A glazing robot has two swing-out stabiliser arms, and this is the hinged end of one. Yearly need: 300.

Measure from the hinge axis, along the arm. The piece turns between two steel lugs whose inner faces are 61 mm apart. A 25 mm hinge pin, turned to 24.94 mm, passes at 0 and a 20 mm lock pin, turned to 19.7 mm, at 65 mm, parallel to it. The arm proper, a 50 mm square steel tube, begins at 110 mm and is never taken off. The chassis wall is 55 mm from the hinge axis, and the arm swings 90 degrees from lying along that wall to standing square to it. There its side meets a fixed stop face 30 mm from the arm's centre line, 43 to 73 mm out from the axis.

The roller at the arm's tip, 541 mm out, pushes up with 4.6 kN, along the pins. Expect mud and rain.

All of the roller's moment passes through this short piece, and two pin holes weaken it just there. A tube would need sleeves welded in round both pins. Solid 60 x 60 mm S355 bar needs only a saw, a drill and a reamer.

Its 60 mm height fills the 61 mm between the lugs, and the upper one takes the roller's push. The hinge pin takes the moment, because its close fit stops the arm's tilt before the lugs' faces could: the roller tilts only about 1 mm up or down. At most 4.6 kN x 541 mm = 2.49 kN m acts on a hole 25 mm wide and 60 mm long (25 x 60² / 6 = 15,000 mm³) and presses its ends with 166 MPa, about half the steel's yield strength. At the lock hole, 4.6 kN x 476 mm = 2.19 kN m acts on 40 x 60 mm of remaining steel: 91 MPa.

The width of 60 mm puts the side face 30 mm from the centre line, where the stop expects it. Behind the hinge the bar runs on for 30 mm. Its corners then swing at 42 mm radius and clear the chassis wall by 13 mm. The front end is cut square at 110 mm, and its 5 mm ledge round the arm's tube takes a fillet weld.

CAD program (FreeCAD, mm):

```python
"""Stabiliser root."""

import FreeCAD as App
import Part
from FreeCAD import Vector

STAB_BAR, STAB_TAIL, STAB_ROOT, STAB_PIN = 60, 30, 110, 25  # a solid root takes both pins
STAB_LOCK = 65
LOCK_D = 20

root = Part.makeBox(
    STAB_TAIL + STAB_ROOT, STAB_BAR, STAB_BAR,
    Vector(-STAB_TAIL, -STAB_BAR / 2, -STAB_BAR / 2),
)
pin_hole = Part.makeCylinder(STAB_PIN / 2, STAB_BAR + 2, Vector(0, 0, -STAB_BAR / 2 - 1))
lock_hole = Part.makeCylinder(LOCK_D / 2, STAB_BAR + 2, Vector(STAB_LOCK, 0, -STAB_BAR / 2 - 1))
root = root.cut(pin_hole).cut(lock_hole)

result = root
Part.show(result)
```
